Our elbow frame has a removable lower rail, made of a pair of these with a 52 mm gap between them. Take the elbow pin's axis as x = 0. A round boss, 52 mm across and 72 mm tall, sits there between the two and is welded to them. So is a level web, 3 mm thick, which fills the gap from x = 26 to x = 256. At x = 331 a post 50.8 mm square stands between them, with a cross sleeve 52 mm long for an M12 bolt. The post's front face is at x = 356.4.

The rail pushes the post away from the pin. Each of the two carries 4.7 kN in work and 9.6 kN under proof load. The frame is a weldment, so the bolt's height can be 2 mm out either way from the boss. At each end of the elbow's swing, a rubber buffer meets the rail's side 185 mm from the pin. 600 a year.

The load is compression, and the thickness is chosen so that each bar stands it without the web's help. Taken alone, as a plain strut of 331 mm from the pin's axis to the bolt, a 44.45 × 6.35 mm bar buckles at about 18 kN, 1.9 times the proof load. At 4 mm thick it would go at about 4.5 kN, and only the web would keep it straight.

It is laser-cut from S355 plate, flat, 370.4 mm long. It runs 14 mm past the pin's axis, to give the boss a longer weld, and ends flush with the post's face. The bolt goes through an upright slot 12.5 mm wide and 16.5 mm long. That takes up the 2 mm of height error, while the bolt still bears lengthwise, the way the load runs: 9.6 kN on 12 × 6.35 mm is 126 MPa.

The bar's flat side, 44 mm high, is the face that meets the buffer. The web backs it there and makes the two bars bend as one: a single bar, taken as a plain beam from the pin's axis to the bolt, would yield at about 1.3 kN. One part serves both sides.

The part in FreeCAD (millimetres):

```python
"""Lower bar."""

import FreeCAD as App
import Part
from FreeCAD import Vector

FLAT = 6.35
FRAME_SIZE = 50.8
POST_X = 331
BAR_HEIGHT = 44.45
BAR_TAIL = 14
BAR_HOLE = 12.5
BAR_FLOAT = 2  # up and down, in slots under the bolt's washers
POST_FACE = POST_X + FRAME_SIZE / 2

bar = Part.makeBox(POST_FACE + BAR_TAIL, BAR_HEIGHT, FLAT, Vector(-BAR_TAIL, -BAR_HEIGHT / 2, 0))
corners = [e for e in bar.Edges if e.BoundBox.ZLength > FLAT / 2]
bar = bar.makeFillet(3, corners)

r = BAR_HOLE / 2
top_right = Vector(POST_X + r, BAR_FLOAT, 0)
top_left = Vector(POST_X - r, BAR_FLOAT, 0)
bottom_left = Vector(POST_X - r, -BAR_FLOAT, 0)
bottom_right = Vector(POST_X + r, -BAR_FLOAT, 0)
outline = Part.Wire([
    Part.Arc(top_right, Vector(POST_X, BAR_FLOAT + r, 0), top_left).toShape(),
    Part.LineSegment(top_left, bottom_left).toShape(),
    Part.Arc(bottom_left, Vector(POST_X, -BAR_FLOAT - r, 0), bottom_right).toShape(),
    Part.LineSegment(bottom_right, top_right).toShape(),
])
slot = Part.Face(outline).extrude(Vector(0, 0, FLAT))

result = bar.cut(slot)
Part.show(result)
```
